- Closes and earths the gap between a module cage and its front panel. This piece covers half the outline, up to a seam at mid-height; two per cage, 400,000 a year.
- Datum: x from the cage's rear (mouths at 62.5), y from the centre, z from mid-height.
- Cage body 57.25 wide and 25.2 high. Panel opening 58.25 x 26.0, sheet 0.8 to 2.6 thick, centred near x 58.5. The panel goes on from the front.
- Board pins end at x 51.75 on one face; the board ends at x 56.5.
- From that face a flange 0.25 thick lies over the outside of each side wall, down to z 9.4 and forward to x 49.9, with its lower front corner cut off 1 x 1. The ears must clear it.
- Each side wall has a catch 1.3 wide, 0.3 proud, at x 54.5, z 6.35, free end to the rear.
- Tabs 1.3 wide at x 54.5, y -14.25, 0 and 14.25 will be folded over the piece; another, 1.9 wide, leaves each side at x 49, z 3.275.
- It slides on from the front and must conduct to the cage for life, at -40 to +85 C.

The gap is 0.4 at top and bottom and 0.5 at the sides, so the springs must be short, soft and many. The collar is phosphor bronze 0.05, bought nickel plated and stamped in a progressive die.

It has 22 fingers, 16 across and three on each side, 3.0 wide at a pitch of 3.4. They stand 0.81 proud of the body and are pressed 0.41 or 0.31. Over 2.8 from root to crest that is 3 x 0.05 x 0.41 / (2 x 2.8²) = 0.39% strain and about 0.2 N each. The roots are at the mouth end, so the panel slides up the slope and cannot hook a tip.

Windows fit over the side lances, whose ends stand too high to hold 0.05 sheet, and open slots let the folded tabs' roots pass as the collar slides on. Shallow dimples mark 24 weld spots, which make the lasting contact. Ears run back along the sides to x 46.5.

The model, in CadQuery:

```python
"""EMI collar. One half, with the seam at z = 0."""

from math import sqrt
import cadquery as cq

T, R = 0.25, 0.25  # sheet, inside radius
LENGTH, HEIGHT = 62.5, 25.2
PORT_W, PORT_H = 14.0, 8.95
PITCH = PORT_W + T
MID = HEIGHT / 2
COLUMNS = [(i - 1.5) * PITCH for i in range(4)]
DIVIDERS = [-PITCH, 0, PITCH]
WALL = 2 * PITCH  # middle of a side wall
SIDE = WALL + T / 2  # its outer face
BELLY = MID - T - PORT_H  # from mid-height to the belly side of a port
PLATE = BELLY - T / 2  # and to the middle of a separator plate
EDGE = T + R
SLIT = T + 0.2
COLLAR_LANCE = (54.5, 6.35, 1.3, 1.1, 0.3)  # x, z, width, length, barb
COLLAR_TAB, COLLAR_TAB_W = 54.5, 1.3
SIDE_TABS = [35.1, 49]
SIDE_TAB_W = 1.9
COLLAR_T, COLLAR_REAR, COLLAR_EAR, EAR_H, SEAM = 0.05, 51.95, 46.5, 6.8, 0.2
WINDOW_REAR, FINGER_ROOT, FINGER_CREST, FINGER_TIP = 56.2, 61.3, 58.5, 57.2
FINGER_PITCH, FINGER_W, FINGER_RISE, TIP_RISE = 3.4, 3.0, 0.77, 0.68
SIDE_FINGERS = 6.2  # from the seam to the middle finger
WELD_X, EAR_WELD, WELD_D, WELD_DEPTH = 61.65, (49.2, 1.8), 0.45, 0.02  # the marks of the welds are dimples from the die


def strip(points, width, t, r):
    """A bent tab, centred on the XZ plane, from the corners of its middle line."""
    points = [cq.Vector(*p) for p in points]
    normals = [cq.Vector(0, 0, 1).cross(b - a).normalized() for a, b in zip(points, points[1:])]
    mitres = [(a + b) * (t / 2 / (1 + a.dot(b))) for a, b in zip(normals[:1] + normals, normals + normals[-1:])]
    left = [p + m for p, m in zip(points, mitres)]
    right = [p - m for p, m in zip(points, mitres)]
    tab = (
        cq.Workplane("XZ")
        .polyline([(p.x, p.y) for p in right + left[::-1]])
        .close()
        .extrude(width / 2, both=True)
    )
    for i in range(1, len(normals)):
        inside, outside = (left, right) if normals[i - 1].cross(normals[i]).z > 0 else (right, left)
        for corner, radius in ((inside[i], r), (outside[i], r + t)):
            tab = tab.edges(cq.selectors.NearestToPointSelector((corner.x, 0, corner.y))).fillet(radius)
    return tab


def span(sketch, u0, u1, v0, v1):
    """Draws a rectangle between two pairs of limits."""
    return sketch.moveTo((u0 + u1) / 2, (v0 + v1) / 2).rect(abs(u1 - u0), abs(v1 - v0))


def arch(side, top, r):
    """A block on the seam with its two upper long edges rounded."""
    return (
        cq.Workplane("XY", origin=(COLLAR_EAR, 0, SEAM / 2))
        .box(LENGTH - COLLAR_EAR, 2 * side, top - SEAM / 2, centered=(False, True, False))
        .edges("|X and >Z")
        .fillet(r)
    )


def finger_seats():
    """Planes on the collar's outside at the middle of each finger, z pointing outward."""
    across = [cq.Plane((0, c + (i - 1.5) * FINGER_PITCH, MID + COLLAR_T), (1, 0, 0), (0, 0, 1)) for c in COLUMNS for i in range(4)]
    return across + [cq.Plane((0, s * (SIDE + COLLAR_T), SIDE_FINGERS + i * FINGER_PITCH), (1, 0, 0), (0, s, 0)) for s in (-1, 1) for i in (-1, 0, 1)]


def weld_spots():
    ears = [cq.Plane((EAR_WELD[0], s * (SIDE + COLLAR_T), EAR_WELD[1]), (1, 0, 0), (0, s, 0)) for s in (-1, 1)]
    return ears + [cq.Plane(seat.origin + cq.Vector(WELD_X, 0, 0), seat.xDir, seat.zDir) for seat in finger_seats()]


t = COLLAR_T
finger = strip(
    [(FINGER_ROOT, -t / 2), (FINGER_ROOT - 0.45, -t / 2), (FINGER_CREST, FINGER_RISE - t / 2), (FINGER_TIP, TIP_RISE - t / 2)],
    FINGER_W, t, 1.0,
)
finger = finger.faces("<X").edges("#Y").fillet(0.5)

collar = arch(SIDE + t, MID + t, EDGE + t).cut(arch(SIDE, MID, EDGE))

# Ears, slits and windows in the side walls
sides = (
    cq.Workplane("XZ")
    .polyline([(COLLAR_EAR, EAR_H), (COLLAR_REAR, MID - 0.7), (COLLAR_REAR, MID + t), (COLLAR_EAR, MID + t)])
    .close()
)
sides = span(sides, COLLAR_EAR, SIDE_TABS[1] + SIDE_TAB_W / 2 + 0.1, PLATE - SLIT / 2, PLATE + SLIT / 2)
sides = span(sides, WINDOW_REAR, FINGER_ROOT, SIDE_FINGERS - 1.5 * FINGER_PITCH - 0.25, SIDE_FINGERS + 1.5 * FINGER_PITCH + 0.25)
# the window that snaps over the lance, with 0.25 to spare at the tip
x, z, w, l, barb = COLLAR_LANCE
sides = span(sides, x - (sqrt(l * l - barb * barb) - l / 2 + 0.25), x + l / 2 + 0.05, z - w / 2 - 0.2, z + w / 2 + 0.2)
collar = collar.cut(sides.extrude(SIDE + t, both=True))
collar = collar.edges("|Y").edges("<X").edges("<Z").fillet(0.5)

# Windows and slits in the top
top = cq.Workplane("XY", origin=(0, 0, MID))
for c in COLUMNS:
    top = span(top, WINDOW_REAR, FINGER_ROOT, c - 2 * FINGER_PITCH, c + 2 * FINGER_PITCH)
for d in DIVIDERS:
    top = span(top, COLLAR_REAR, COLLAR_TAB + COLLAR_TAB_W / 2 + 0.1, d - SLIT / 2, d + SLIT / 2)
collar = collar.cut(top.extrude(t))

for seat in finger_seats():
    collar = collar.union(cq.Workplane(obj=finger.val().moved(cq.Location(seat))))
for spot in weld_spots():
    collar = collar.cut(cq.Workplane(spot).circle(WELD_D / 2).extrude(WELD_DEPTH, both=True))

result = collar
```
